- Passes the push of a breaker's handle to the catch that closes the contact; there is one in each of the two poles, so 400,000 a year.
- Datum: z=0 is the catch's middle plane; x/y pairs in mm, with the breaker on.
- Handle end: a 1.7 mm eye at −56.3/50.21 in a drum that fills z −3.2 to 3.2 and reaches at least 6.4 mm from its axis at −56.5/55.
- Catch end: a 1.7 mm eye at −53.85/43.09 in a plate from z −0.8 to 0.8.
- A moving carrier lies below z=−1, and a rib of the case above z=5.2.
- Load: 21 N of compression, held for as long as the breaker is on. Both eyes swivel as the handle turns up to 90°.
- It must not come out of either eye.

The drum stands in the way of a straight link in the catch's plane. This one is a U of 1.5 mm stainless wire, whose bar passes 0.3 mm beside the drum and whose legs, 7.7 mm apart, reach back into the eyes and bear on their outer sides.

- The bar runs 4.25 mm beside the load, so it bends: 21 N x 4.25 mm = 89 Nmm, or 270 MPa in 1.5 mm wire. Drawn 304 wire carries that; soft wire would not. At 1.2 mm it would be 530 MPa.
- The bends have a 1.5 mm radius on the wire's centre line. With 2 mm, the wire's inner side would stray 0.44 mm inside the drum's eye, which has only 0.2 mm of play; with 1.5 mm it strays 0.15 mm.
- The legs end flush with the catch's far face, 0.2 mm clear of the carrier.
- The case's rib is 0.2 mm above the bar, while the leg sits 1.6 mm deep in the catch. It can't work its way out.

CAD program (FreeCAD, mm):

```python
"""Link."""

import math

import FreeCAD as App
import Part
from FreeCAD import Vector

HUB = Vector(-56.5, 55, 0)
LINK_FOOT = Vector(-53.85, 43, 0)
CRANK = 4.7
OVER_CENTRE = 10
LINK_D = 1.5
LINK_Z = 4.25


def polar(centre, radius, angle):
    turn = math.radians(angle)
    return centre + Vector(radius * math.cos(turn), radius * math.sin(turn), 0)


def bearing(start, end):
    return math.degrees(math.atan2(end.y - start.y, end.x - start.x))


LINK_HEAD = polar(HUB, CRANK, bearing(HUB, LINK_FOOT) - OVER_CENTRE)


def rounded(points, radius):
    edges = []
    start = points[0]
    for before, here, after in zip(points, points[1:], points[2:]):
        back, on = (before - here).normalize(), (after - here).normalize()
        half = back.getAngle(on) / 2
        reach = radius / math.tan(half)
        crown = here + (back + on).normalize() * (radius / math.sin(half) - radius)
        bend_start, bend_end = here + back * reach, here + on * reach
        edges.append(Part.LineSegment(start, bend_start).toShape())
        edges.append(Part.Arc(bend_start, crown, bend_end).toShape())
        start = bend_end
    edges.append(Part.LineSegment(start, points[-1]).toShape())
    return Part.Wire(edges)


def rod(path, diameter, radius):
    middle = rounded(path, radius)
    profile = Part.Wire([Part.makeCircle(diameter / 2, path[0], path[1] - path[0])])
    return middle.makePipeShell([profile], True, False)


LINK_PATH = [
    Vector(LINK_HEAD.x, LINK_HEAD.y, -0.8),
    Vector(LINK_HEAD.x, LINK_HEAD.y, LINK_Z),
    Vector(LINK_FOOT.x, LINK_FOOT.y, LINK_Z),
    Vector(LINK_FOOT.x, LINK_FOOT.y, -0.8),
]
LINK_BEND = 1.5

link = rod(LINK_PATH, LINK_D, LINK_BEND)

result = link
Part.show(result)
```
